This is the upper front cover of a benchtop chiller: it carries the display, shows the coolant level and holds the top cover's front edge. It must be self-extinguishing. 2,000 a year.

From the bench under the middle of the rear (x sideways, y forward, z up):

- Cabinet 246 mm wide, top at z 432. The lower front cover ends at z 340.75.
- Bulkhead face at y 484.75, with 4.5 mm holes at x ±92, z 352 and 396. Screws come from behind.
- Top cover's front sheet, y 485 to 486, with 8.3 mm holes at x ±92, z 420.
- Board centred at z 384, front face at y 494.1, holes 94 × 54 mm apart. Digits at z 398, keys at z 364 and x 0 and ±24, buzzer at x 40, z 371.
- Level tube, 9 mm, upright at x 66, z 358 to 394.
- A 170 × 74 mm clear film covers all windows, and has a 3 mm hole of its own in front of the buzzer.

Bosses, pegs and windows in one piece call for a moulding, and flame-retardant ABS meets the fire demand. It is a shell 21 mm deep with 2.5 mm walls and 1° of draft, so a plain two-plate mould opens along y. The lower edge leaves 0.5 mm to the cover below.

Four bosses with 2.8 mm bores take 3.5 mm tapping screws. They reach back to the bulkhead, 1.75 mm past the rim, so the screws clamp the bosses and the rim stays 0.5 mm off the top cover. Two pegs, 8 mm at the root, run on through the cover's holes and hold its front edge without screws.

Four shorter bosses carry the board and leave 10.9 mm in front of it for digits and keys. The face stays flat for the film. Behind the film are a 54 × 22 mm window, three 20 mm key holes and a 46 × 10 mm slot for the level. A 3 mm hole lets the buzzer out.

The part in build123d (millimetres):

```python
"""Bezel."""

from math import radians, tan
from build123d import *

HALF_W = 123
LENGTH = 486
TOP_Z = 432
SKIN = 1
PANEL_PLAY = 0.25  # of the side panels over the chassis, for three coats of powder
FRONT_OUT = LENGTH - SKIN - PANEL_PLAY
BEZEL_Y, BEZEL_D, BEZEL_Z, WALL, DRAFT = 486.5, 21, 341, 2.5, 1
FACE_Y = BEZEL_Y + BEZEL_D
PEG_D = 8
COVER_PEGS = [(-92, 420), (92, 420)]
DISPLAY_Z = 384
DISPLAY_Y = 492.5
DISPLAY_HOLES = (94, 54)
PCB = 1.6
DIGITS_AT = (0, 14)
KEYS = [(-24, -20), (0, -20), (24, -20)]
BUZZER_AT = (-40, -13)
SOUND_HOLE = 3
SIGHT_AT = (66, 374)
SIGHT = (46, 10)
KEY_D = 20


def grid(middle, pitch):
    return [(middle[0] + i * pitch[0] / 2, middle[1] + j * pitch[1] / 2) for i in (-1, 1) for j in (-1, 1)]


def both(x, *others):
    return [(side * x, v) for side in (1, -1) for v in others]


BEZEL_SCREWS = both(92, 352, 396)
CUT = Mode.SUBTRACT


def wall(y):
    """Sketch plane in x and z that looks to the rear."""
    return Plane.XZ.offset(-y)


def rounds(plane, points, d, depth, mode=Mode.ADD, taper=0):
    """Round bosses or holes from a plane."""
    pin = revolved([(0, 0), (d / 2, 0), (d / 2 - abs(depth) * tan(radians(taper)), depth), (0, depth)])
    add([plane.location * Pos(at) * pin for at in points], mode=mode)


def pad(plane, at, size, depth, mode=Mode.ADD, radius=0, taper=0):
    """A rectangular pad or window from a plane."""
    with BuildPart(mode=Mode.PRIVATE) as block:
        with BuildSketch():
            RectangleRounded(*size, radius) if radius else Rectangle(*size)
        extrude(amount=depth)
        if taper:
            draft(block.faces().filter_by(Axis.Z, reverse=True), Plane.XY, taper if depth > 0 else -taper)
    add(plane.location * Pos(at) * block.part, mode=mode)


def turned(outline, place=Location(), mode=Mode.ADD):
    """An outline of (radius, z), revolved."""
    with BuildPart(mode=Mode.PRIVATE) as body:
        with BuildSketch(Plane.XZ):
            Polygon(*outline, align=None)
        revolve(axis=Axis.Z)
    add(place * body.part, mode=mode)


def revolved(outline):
    with BuildPart() as piece:
        turned(outline)
    return piece.part


def front_outside(low, high, inset=0):
    """The solid that a front moulding fills; with an inset, its hollow."""
    with BuildPart() as solid:
        pad(wall(BEZEL_Y), (0, (low + high) / 2), (2 * (HALF_W - inset), high - low - 2 * inset), inset - BEZEL_D,
            radius=4.5 - inset, taper=DRAFT)
        fillet(solid.edges().group_by(Axis.Y)[-1], 3.5 - inset)
    return solid.part


BEZEL_SPAN = (BEZEL_Z + 0.25, TOP_Z)


def bosses(points, end_y, d, bore):
    """Cored bosses on the back of the front wall."""
    height = FACE_Y - WALL - end_y
    rounds(wall(FACE_Y - WALL), points, d, height, taper=DRAFT / 2)
    rounds(wall(end_y), points, bore, -height, CUT, taper=DRAFT / 2)


outside, hollow = front_outside(*BEZEL_SPAN), front_outside(*BEZEL_SPAN, WALL)
with BuildPart() as bezel:
    add(outside)
    add(hollow, mode=CUT)
    with BuildSketch(wall(FACE_Y)):  # windows for digits, keys and level
        with Locations((0, DISPLAY_Z)):
            with Locations(DIGITS_AT):
                RectangleRounded(54, 22, 2)
            with Locations(*KEYS):
                Circle(KEY_D / 2)
        with Locations(SIGHT_AT):
            SlotOverall(*SIGHT, rotation=90)
    extrude(amount=WALL, mode=CUT)
    rounds(wall(FACE_Y), [(-BUZZER_AT[0], DISPLAY_Z + BUZZER_AT[1])], SOUND_HOLE, WALL, CUT)
    bosses(BEZEL_SCREWS, FRONT_OUT, 7.4, 2.8)
    bosses(grid((0, DISPLAY_Z), DISPLAY_HOLES), DISPLAY_Y + PCB, 6.2, 2.3)
    bosses(COVER_PEGS, FRONT_OUT - 4, PEG_D, 4.6)

result = bezel.part
```
